Splashes must not enter a servo motor where its power cable goes in. One seal has to close two paths: under the plastic cover and round the cable's jacket. Under the cover it also has to line the wires' slot, whose metal edge could cut the insulation.

Coordinates start at the cover's mouth, on the centre line, on the flat metal; y runs inward.
- The cover stands on the metal and leaves a recess 1.2 mm high, 16.8 mm wide and 25 mm long. Round (5, 10.5) the recess bulges to 4.6 mm radius.
- Its mouth is an arch 9 mm wide and 3.2 mm deep, with legs that lean 3°, about the cable's axis 5.6 mm up. The jacket is 6.4 mm across.
- The slot is 7 × 5 mm with round ends, centred at (−1.7, 18.5). The metal's inner face is a 54 mm bore, so the metal is 3 mm thick on the centre line and 3.5 mm at the slot's end at x = −5.2. Three 1.7 mm wires use it.
- An earth lug must touch bare metal at (5, 10.5), within 3 mm radius, and its 3.3 mm barrel runs inward to y = 17.5.

The metal reaches about 100 °C. Quantity: 20,000 a year.

Both leak paths in one soft piece mean no joints between seals, and silicone stays elastic at 100 °C. The slot lies inside the gasket's ring, so it may stay open round its wires. The seal is pressed in a mould, with a sliding pin for the cable's hole.

The flat gasket is 1.5 mm thick, so the 1.2 mm recess squeezes it by a fifth. At the mouth stands a 3 mm long block, 0.35 mm oversize on each side of the arch. Its hole is 6.1 mm for a 6.4 mm jacket, so the cover presses it tight both outside and inside. Its legs lean 3°, like the mouth.

A collar 3.5 mm deep and 0.8 mm thick lines the slot. It leaves 5.4 × 3.4 mm, enough for three wires side by side. A 3 mm collar would do on the centre line, but would end 0.5 mm short of the metal's inner edge at x = −5.2, where a wire that bends outward could rub. At 3.5 mm the collar reaches that edge too, so it keeps the wires off the metal edge all round; on the centre line it stands 0.5 mm out of the metal.

A window leaves the metal bare for the earth lug: a 3 mm radius round the screw, then a 3.6 mm wide strip for the barrel. At least 1.4 mm of gasket remains round it, also toward the slot, so the gasket stays one closed ring.

The part in build123d (millimetres):

```python
"""Power seal."""

import math
from build123d import *

LEAD_SLOT_AT, LEAD_SLOT_X, LEAD_SLOT_L, LEAD_SLOT_W = 88, 1.7, 7, 5
POWER_OUTLET_AT = 69.5
POWER_OUTLET_L = 25
POWER_AXIS = 5.6
EARTH_X, EARTH_Y, EARTH_ROOM_R, EARTH_ROOM_W = 5, 10.5, 3, 13.6  # the earth screw stands under the power outlet, beside the phases
TUNNEL_W, OUTLET_WALL, MOULD_DRAFT = 9, 1.5, 1
SHUT_OFF = 3  # the sides of an outlet's openings lean so far, since the mould's halves shut on each other there
GASKET_LAND = 1.4
GASKET_T = 1.5
GRIP_SQUEEZE = 0.35
POWER_GASKET_W = EARTH_ROOM_W + 2 * GASKET_LAND
GRIP_L, JACKET_GRIP = 3, 0.3  # a seal's hole is so much smaller than its lead
COLLAR_WALL = 0.8
POWER_COLLAR_L = 3.5  # down to the metal's inner edge at the slot's far end, where the metal is thickest
POWER_D = 6.4


def slope(degrees):
    return math.tan(math.radians(degrees))


def polar(r, degrees):
    return (r * math.cos(math.radians(degrees)), r * math.sin(math.radians(degrees)))


def arch(width, axis, y, lean=MOULD_DRAFT):
    """An arch that stands on z = 0 at y, with leaning legs that run into a round top about the cable's axis."""
    x, rise = polar(width / 2, lean)
    spring = axis + rise
    foot = x + spring * slope(lean)
    with BuildSketch(Plane.XZ.offset(-y)) as shape:
        with BuildLine():
            Polyline((x, spring), (foot, 0), (-foot, 0), (-x, spring))
            ThreePointArc((-x, spring), (0, axis + width / 2), (x, spring))
        make_face()
    return shape.sketch


def make_outlet_seal(gasket, axis, cable, hole, collar):
    """A gasket with a block that seals on the jacket, and a collar that lines the hole in the metal; the outlet squeezes gasket and block."""
    with BuildPart() as seal:
        extrude(gasket, amount=GASKET_T)
        extrude(arch(TUNNEL_W + 2 * GRIP_SQUEEZE, axis, 0, SHUT_OFF), amount=GRIP_L, dir=(0, 1, 0))
        with BuildSketch(Plane.XZ):
            with Locations((0, axis)):
                Circle((cable - JACKET_GRIP) / 2)
        extrude(amount=-GRIP_L, mode=Mode.SUBTRACT)
        extrude(hole, amount=-collar)
        with BuildSketch(Plane.XY.offset(-collar)):
            add(hole)
            offset(amount=-COLLAR_WALL)
        extrude(amount=collar + GASKET_T, mode=Mode.SUBTRACT)
    return seal.part


with BuildSketch() as gasket:  # its window leaves the housing bare for the earth lug
    Rectangle(POWER_GASKET_W, POWER_OUTLET_L, align=(Align.CENTER, Align.MIN))
    with Locations((EARTH_X, EARTH_Y)):
        Circle(EARTH_ROOM_R + GASKET_LAND)
        Circle(EARTH_ROOM_R, mode=Mode.SUBTRACT)
        RectangleRounded(EARTH_ROOM_W - 2 * EARTH_X, POWER_OUTLET_L - 2 * OUTLET_WALL - EARTH_Y, 1, align=(Align.CENTER, Align.MIN), mode=Mode.SUBTRACT)
with BuildSketch() as slot:
    with Locations((-LEAD_SLOT_X, LEAD_SLOT_AT - POWER_OUTLET_AT)):
        SlotOverall(LEAD_SLOT_L, LEAD_SLOT_W)

result = make_outlet_seal(gasket.sketch, POWER_AXIS, POWER_D, slot.sketch, POWER_COLLAR_L)
```
